Lower half of a sealed 12 kV switch vessel. From the rotor shaft at the middle pole (x right, y rear, z up, mm), the poles lie at y 0 and ±210. The upper half meets it at z 30. Round copper terminals, 32 mm thick, run down from z -90 to -152 at each pole; 22 mm earth terminals run left from x -99 to -134 at z -32.5. A steel plate bolts to the front at y -362, where the 25 mm shaft leaves through two 35 mm lip seals and a bush, 30 mm long together. Its four M8 bolts sit at x ±72, z 15 and x ±33, z -36, and an M10 gas valve at x -60, z -22. The rotor's rear journal, also 25 mm, runs in the shell from y 298 to 314. Two M8 bolts hold the rear at x ±40, y 392, on a deck at z 10. The unit slides in through an opening 286 mm wide, which narrows to 150 mm below z -130 and ends at z -179. Inside are blades reaching 72 mm from the shaft, and SF6 at 0.4 bar; a disc bursts at 2 bar. 1800 a year.

The wall must insulate, hold gas and carry six terminals, so I cast filled epoxy round the metal. Inserts with waists are keyed in the resin and need no seals of their own.

The trough is 228 × 656 mm with 12 mm walls and large corner radii. Taken as a clamped strip, the floor sees 0.5 × 0.2 × (204/12)² = 29 MPa at 2 bar, roughly a third of the resin's strength. A rib under each pole helps. The sides lean by 2.5 mm for draft. The flat faces of the ribs, of the web under the rear foot and of the rear journal's pedestal lean too, by at least 0.5° a side, and so do the sides of the nose, the rim of the flange and the bosses of the earth terminals: parallel, and up to 126 mm deep, they would stick in the mould. Outside, only the common front of flange and nose stays upright, as a slide forms it and it bears on the steel plate. The 5 mm ribs at the rear grow to 6.7 mm at the root, and the pedestal loses 1 mm a side at its top.

A flange 284 mm wide and 20 mm thick takes twelve M8 bolts. At 2 bar each holds about 2.4 kN. The seal groove is 5.4 × 3 mm for a 4 mm cord. A round hole and a slot locate the upper half without forcing it.

Skirts reach 18 mm below the terminals and lengthen the creepage path. The nose and the earth terminals need slides in the mould.

CAD program (CadQuery, mm):

```python
"""Lower shell."""

import math
import cadquery as cq

T = 2  # thickness of the cubicle's steel wall in front of the shell
PARTITION_Y = 60  # rear face of that wall; this, POLE_Y and SWITCH_Y count from the front of the cubicle's posts, all else from the shaft at the middle pole
PITCH = 210
POLE_Y = (210, 420, 630)
SWITCH_Y = POLE_Y[1]
THROW = 60  # from open to closed, and the other way to earth
POLES = (-PITCH, 0, PITCH)
SHELL_W, SHELL_L, SHELL_R, SHELL_WALL = 228, 656, 64, 12
SPLIT = 30
SHELL_BOTTOM = -110
SOCKET_BOTTOM = -170
FLANGE_W, FLANGE_T, NOSE = 284, 20, PARTITION_Y - T - SWITCH_Y
CLAMP_BOLTS = [(130, 85 * k) for k in (-3, -1, 1, 3)] + [(100, y) for y in (-338, 338)]
FLANGE_BOLTS = [(side * u, y) for side in (-1, 1) for u, y in CLAMP_BOLTS]
FOOT_BOLTS = [(-40, 392), (40, 392)]
NOSE_SCREWS = [(-72, 15), (72, 15), (-33, -36), (33, -36)]
GAS_PORT = (-60, -22)
SHELL_DOWELS, DOWEL_D, DOWEL_L = [(40, -340), (-40, 340)], 10, 8
STEM_D = 32
LOWER_TERMINAL = -152
CONTACT_FOOT = 90
CONTACT_R = 65
CONTACT_TIP = (CONTACT_R * math.cos(math.radians(THROW)), CONTACT_FOOT - CONTACT_R * math.sin(math.radians(THROW)))
EARTH_FOOT, EARTH_V, EARTH_TERMINAL, EARTH_STEM_D = -CONTACT_R - CONTACT_TIP[1], -CONTACT_TIP[0], -134, 22
JOURNAL = 25
PEDESTAL_Y = 298.5
DRAFT = math.tan(math.radians(0.5))  # lean of each flat face along the mould's draw


def at(x, y, z, way):
    """A place whose z axis points one way."""
    return cq.Location(cq.Plane((x, y, z), (0, 1, 0) if way[0] else (1, 0, 0), way))


def outline(*corners):
    """A sketch through corners (x, y), or (x, y, radius) where they are rounded."""
    points = [cq.Vector(*corner[:2]) for corner in corners]
    sketch = cq.Sketch().face(cq.Wire.makePolygon(points, close=True))
    for x, y, *radius in corners:
        if radius:
            sketch = sketch.vertices(cq.selectors.NearestToPointSelector((x, y, 0))).fillet(radius[0]).reset()
    return sketch


def rounded(width, length, radius):
    return cq.Sketch().rect(width, length).vertices().fillet(radius).reset()


def prism(sketch, length, plane="XY", origin=(0, 0, 0)):
    return cq.Workplane(plane, origin=origin).placeSketch(sketch).extrude(length)


def drafted(middle, width, tip):
    """The section of a rib under the flange: its width at the tip, and more by the draft at the root."""
    root = SPLIT - FLANGE_T
    near, far = width / 2, width / 2 + DRAFT * (root - tip)
    return outline((middle - far, root), (middle - near, tip), (middle + near, tip), (middle + far, root))


def cross_rib(shape, middle, width, tip):
    """A drafted rib that runs across the shell."""
    return prism(shape, 2 * width, "XZ", (0, middle + width, 0)).intersect(
        prism(drafted(middle, width, tip), FLANGE_W, "YZ", (-FLANGE_W / 2, 0, 0))
    )


def turned(*steps, place, start=0):
    """Steps (diameter, length), or (diameter, length, end diameter) for a cone, up the place's z axis."""
    corners, z = [(0, start)], start
    for d, length, *end in steps:
        corners += [(d / 2, z), ((end[0] if end else d) / 2, z + length)]
        z += length
    body = cq.Workplane("XZ").polyline([*corners, (0, z)]).close().revolve(360, (0, 0, 0), (0, 1, 0))
    return cq.Workplane(obj=body.val().moved(place))


def stem_steps(d, length):
    """A cast-in stem with a waist that keys it in the resin."""
    return (d, length / 2 - 2), (d - 4, 4), (d, length / 2 - 2)


LOWER_STEM = stem_steps(STEM_D, -LOWER_TERMINAL - CONTACT_FOOT)
EARTH_STEM, NOSE_INSERT, PORT_INSERT = stem_steps(EARTH_STEM_D, EARTH_FOOT - EARTH_TERMINAL), stem_steps(16, 24), stem_steps(18, 24)
LOWER_STEMS = [at(0, y, -CONTACT_FOOT, (0, 0, -1)) for y in POLES]
EARTH_STEMS = [at(EARTH_FOOT, y, EARTH_V, (-1, 0, 0)) for y in POLES]
*NOSE_INSERTS, PORT_PLACE = [at(x, NOSE, z, (0, 1, 0)) for x, z in (*NOSE_SCREWS, GAS_PORT)]
SEAL_SIZE, SEAL_GROOVE = (SHELL_W - 2 * SHELL_WALL + 18, SHELL_L - 2 * SHELL_WALL + 18, SHELL_R - SHELL_WALL + 9), 5.4
SEAL_CORD = (4.2, 3)  # the 4 mm cord, squeezed by a quarter, fills 78 % of its groove
GLAND_D, GLAND_L, LIP_SEAL_L = 35, 16, 7


def dome(end, lean, radius, wall=0):
    """The lower half of the gas vessel, from the split to its drafted and rounded end."""
    top, bottom = [
        rounded(SHELL_W - 2 * inset, SHELL_L - 2 * inset, SHELL_R - inset) for inset in (wall, wall + lean)
    ]
    return (
        cq.Workplane("XY", origin=(0, 0, SPLIT))
        .placeSketch(top, bottom.moved(cq.Location((0, 0, end + wall - SPLIT))))
        .loft(ruled=True)
        .faces("<Z").edges().fillet(radius - wall)
    )


edge, rear, under = FLANGE_W / 2, -NOSE, SPLIT - FLANGE_T

shell = dome(SHELL_BOTTOM, 2.5, 56)

# flange and rear foot
def flange(inset):
    """Their outline, moved in all round but at the front, which a slide forms."""
    side, end, foot, heel = edge - inset, rear + 12 - inset, 62 - inset, rear + 48 - inset
    outer, inner = 10 - inset, 8 + inset
    return outline(
        (-side, NOSE), (side, NOSE), (side, end, outer), (foot, end, inner),
        (foot, heel, outer), (-foot, heel, outer), (-foot, end, inner), (-side, end, outer),
    )


shell = shell.union(
    cq.Workplane("XY", origin=(0, 0, SPLIT))
    .placeSketch(flange(0), flange(DRAFT * FLANGE_T).moved(cq.Location((0, 0, -FLANGE_T))))
    .loft(ruled=True)
)

# nose
nose = outline((-85, under), (-84, -52, 20), (84, -52, 20), (85, under))
shell = shell.union(prism(nose, 70, "XZ", (0, NOSE + 70, 0)))

socket = outline(
    (0, -80), (68, -80), (66, SOCKET_BOTTOM, 4), (58, SOCKET_BOTTOM, 3),
    (56, LOWER_TERMINAL + 3, 6), (0, LOWER_TERMINAL + 3),
)
rib = outline((-120, under), (-117, -116, 50), (117, -116, 50), (120, under))
for y in POLES:
    shell = shell.union(
        cq.Workplane("XZ", origin=(0, y, 0)).placeSketch(socket).revolve(360, (0, 0, 0), (0, 1, 0))
    )
    shell = shell.union(cross_rib(rib, y, 30, -116))

# bosses of the earth terminals, drafted along their slide
for y in POLES:
    boss = at(-SHELL_W / 2 + 6, y, EARTH_V, (-1, 0, 0))
    shell = shell.union(turned((44.5, -EARTH_TERMINAL - SHELL_W / 2 + 4, 44), place=boss))

# web under the foot
shell = shell.union(prism(drafted(0, 12, -85), rear + 4 - (SHELL_L / 2 - 30), "XZ", (0, rear + 4, 0)))
rear_rib = outline((-70, under), (-68, -90, 20), (68, -90, 20), (70, under))
for y in (rear - 24, rear - 12, rear):
    shell = shell.union(cross_rib(rear_rib, y + 2.5, 5, -90))

shell = shell.cut(dome(SHELL_BOTTOM, 2.5, 56, SHELL_WALL))

# pedestal of the rear journal; its front leans about z -20, the underside of the rotor, which so keeps its end clearance
pedestal = outline(
    (PEDESTAL_Y - 70 * DRAFT, -90), (PEDESTAL_Y + 8, -90), (SHELL_L / 2 - 10, -70),
    (SHELL_L / 2 - 10, SPLIT), (PEDESTAL_Y + 50 * DRAFT, SPLIT),
)
lean = DRAFT * (SPLIT + 90)
sides = outline((-25, -90), (25, -90), (25 - lean, SPLIT), (lean - 25, SPLIT))
shell = shell.union(
    prism(pedestal, 60, "YZ", (-30, 0, 0)).intersect(prism(sides, 40, "XZ", (0, SHELL_L / 2, 0)))
)
for place in LOWER_STEMS:
    shell = shell.union(turned((46, 6, 52), start=3, place=place))
# the journal's slot widens toward the split
seat, flare, end = JOURNAL / 2 + 0.2, DRAFT * SPLIT, SHELL_L / 2 - SHELL_WALL
slot = (
    cq.Workplane("XZ", origin=(0, end + 1, 0))
    .moveTo(-seat, 0)
    .threePointArc((0, -seat), (seat, 0))
    .lineTo(seat + flare, SPLIT)
    .lineTo(-seat - flare, SPLIT)
    .close()
    .extrude(21)
)
back = outline((end - 25, -20), (end, -20), (end + DRAFT * (SPLIT + 20), SPLIT), (end - 25, SPLIT))
shell = shell.cut(slot.intersect(prism(back, 40, "YZ", (-20, 0, 0))))

# seal groove
width, length, radius = SEAL_SIZE
groove_floor = (0, 0, SPLIT - SEAL_CORD[1])
island = rounded(width - 2 * SEAL_GROOVE, length - 2 * SEAL_GROOVE, radius - SEAL_GROOVE)
shell = shell.cut(
    prism(rounded(width, length, radius), SEAL_CORD[1], origin=groove_floor)
    .cut(prism(island, SEAL_CORD[1], origin=groove_floor))
)

# a hole and a slot for the dowels of the upper shell
split_face = cq.Workplane("XY", origin=(0, 0, SPLIT))
shell = shell.cut(split_face.pushPoints(SHELL_DOWELS[:1]).circle((DOWEL_D + 0.1) / 2).extrude(-DOWEL_L - 1))
shell = shell.cut(split_face.pushPoints(SHELL_DOWELS[1:]).slot2D(DOWEL_D + 2, DOWEL_D + 0.1, 90).extrude(-DOWEL_L - 1))

shell = shell.cut(split_face.pushPoints(FLANGE_BOLTS).circle(9 / 2).extrude(-FLANGE_T))
shell = shell.cut(split_face.pushPoints(FOOT_BOLTS).slot2D(15, 9, 90).extrude(-FLANGE_T))

shell = shell.cut(turned((GLAND_D, GLAND_L + 2 * LIP_SEAL_L), (JOURNAL + 1, 25), place=at(0, NOSE, 0, (0, 1, 0))))
shell = shell.cut(turned(*PORT_INSERT, (6, 35), place=PORT_PLACE))
for steps, places in ((LOWER_STEM, LOWER_STEMS), (EARTH_STEM, EARTH_STEMS), (NOSE_INSERT, NOSE_INSERTS)):
    for place in places:
        shell = shell.cut(turned(*steps, place=place))

result = shell
```
